- First reduction of a toy's gearbox: it turns the drive from a level motor shaft to an upright pin.
- Datum: the gear's axis and its underside.
- It runs on a fixed 2 mm steel pin, between bosses at −0.1 and 6.5 mm.
- Motor pinion: 8 teeth, module 0.5, shifted +0.3. Its axis lies at height 7.1 and crosses the gear's axis; its teeth reach from 4.8 to 9.3 mm out. Required ratio 3.75 to 1.
- Idler wheel: 36 teeth, module 0.5, shifted −0.3, 11.5 mm away, from height 0.2 to 2.6. Required ratio 3.6 to 1. A 4.2 mm hub rises from its middle past the gear.
- Motor: 10,000 rpm, 0.8 mN m, 4 when stalled. Greased, indoors.
- 200,000 a year.

The ratios ask for 30 crown teeth and a 10-tooth pinion. I mould both as one acetal piece, which needs no joint to carry torque and runs well on steel.

The pinion is 3.1 mm tall and covers the idler wheel's full width. It is shifted +0.3 to match its mate, which also thickens the roots of so few teeth. At stall it passes 4 × 3.75 × 0.9 / 2.5 mm = 5.4 N, little for a tooth 2.4 mm wide in mesh.

The crown's disc overlaps the idler wheel, so it starts at height 3.1, 0.5 mm above it. Its 17.5 mm diameter passes the idler's hub by 0.65 mm. The crown teeth lie between radii 7.5 and 8.6 mm, fully under the motor's pinion.

A short hub brings the height to 6.3 mm, which leaves 0.3 mm between the bosses. The gear can't use all of it: the crown teeth have 0.05 mm of play on each flank, and at the rim, where the flanks lean by 35°, a rise of 0.05 / tan 35° = 0.07 mm above the drawn height uses that up. So the mesh stops the gear 0.17 mm above the lower boss. In running the teeth push it down with some 0.8 / 2 mm × tan 20° = 0.15 N at their inner ends, and more at the rim, far more than its weight of under 0.01 N, so it stays on the lower boss even upside down. The 2.12 mm bore runs free on its pin.

The part in FreeCAD (millimetres):

```python
"""Crown gear."""

import math
import FreeCAD as App
import Part
from FreeCAD import Vector

SHAFT_D = 2
RUN = 0.12
RUN_D = SHAFT_D + RUN
MODULE, SHIFT, BACKLASH = 0.5, 0.3, 0.05
MOTOR_TEETH = 8
CROWN_TEETH = 30
PINION_TEETH = 10
CROWN_Z = 29.9
PINION_W = 3.2
GEAR_HUB_D = 4.2
GEAR_TOP = 36.2
MOTOR_Z = 37


def polar(radius, angle):
    return Vector(radius * math.cos(math.radians(angle)), radius * math.sin(math.radians(angle)), 0)


def round_about(shape, count):
    return [shape.rotated(Vector(0, 0, 0), Vector(0, 0, 1), 360 * k / count) for k in range(count)]


def tooth_angle(teeth, module, shift, radius):
    """Half the angle that a 20 degree involute tooth takes up at a radius."""
    involute = lambda angle: math.tan(angle) - angle
    pressure = math.radians(20)
    base = module * teeth / 2 * math.cos(pressure)
    return (math.pi / 2 + 2 * shift * math.tan(pressure) - BACKLASH / module) / teeth + involute(pressure) - involute(math.acos(min(base / radius, 1)))


def spur(teeth, module, shift, start, end):
    """Spur teeth, the first along +x."""
    pitch = module * teeth / 2
    root, tip = pitch + module * (shift - 1.25), pitch + module * (shift + (0.9 if shift > 0 else 1))
    low = max(root + 0.02, pitch * math.cos(math.radians(20)))
    edges = []
    for k in range(teeth):
        at = lambda radius, side, k=k: polar(radius, 360 * k / teeth + side * math.degrees(tooth_angle(teeth, module, shift, max(radius, low))))
        edges += [
            Part.makeLine(at(root, -1), at(low, -1)),
            Part.Arc(at(low, -1), at((low + tip) / 2, -1), at(tip, -1)).toShape(),
            Part.makeLine(at(tip, -1), at(tip, 1)),
            Part.Arc(at(tip, 1), at((low + tip) / 2, 1), at(low, 1)).toShape(),
            Part.makeLine(at(low, 1), at(root, 1)),
            Part.makeLine(at(root, 1), at(root, -1, k + 1)),
        ]
    profile = Part.Face(Part.Wire(edges))
    return profile.extrude(Vector(0, 0, end - start)).translated(Vector(0, 0, start))


def crown_root(mate, module):
    """How far the roots of a crown wheel lie from its pinion's axis."""
    return module * (mate / 2 + SHIFT + 1.15)


def crown(teeth, mate, module, axis_z, outer):
    """Crown teeth, the first along +x, for a pinion whose axis lies at axis_z; their flanks flatten toward the rim."""
    sections = []
    for radius in (module * teeth / 2, outer):
        rolling = radius * mate / teeth
        slope = math.tan(math.acos(module * mate / 2 * math.cos(math.radians(20)) / rolling))
        half = rolling * (math.pi / mate - tooth_angle(mate, module, SHIFT, rolling)) - BACKLASH
        tip, root = max(module * (mate / 2 + SHIFT - 0.8), rolling - (half - 0.1) / slope), crown_root(mate, module) + 0.05
        width = lambda depth: min(half + (depth - rolling) * slope, 0.45 * math.pi * 2 * radius / teeth)
        points = [Vector(radius, side * width(depth), axis_z - depth) for side, depth in ((-1, root), (-1, tip), (1, tip), (1, root))]
        sections.append(Part.makePolygon(points + points[:1]))
    return round_about(Part.makeLoft(sections, True, True), teeth)


axis = MOTOR_Z - CROWN_Z
face, outer = axis - crown_root(MOTOR_TEETH, MODULE), MODULE * CROWN_TEETH / 2 + 1.1
top = GEAR_TOP - CROWN_Z

pinion = spur(PINION_TEETH, MODULE, SHIFT, 0, PINION_W)
disc = Part.makeCylinder(outer + 0.15, face - (PINION_W - 0.1), Vector(0, 0, PINION_W - 0.1))
hub = Part.makeCylinder(GEAR_HUB_D / 2, top - face, Vector(0, 0, face))
teeth = crown(CROWN_TEETH, MOTOR_TEETH, MODULE, axis, outer)
gear = pinion.multiFuse([disc, hub] + teeth).removeSplitter()

# The gear's bore with its lead-in at the start
gear = gear.cut(Part.makeCylinder(RUN_D / 2, top))
gear = gear.cut(Part.makeCone(RUN_D / 2 + 0.2, RUN_D / 2, 0.3))

result = gear
Part.show(result)
```
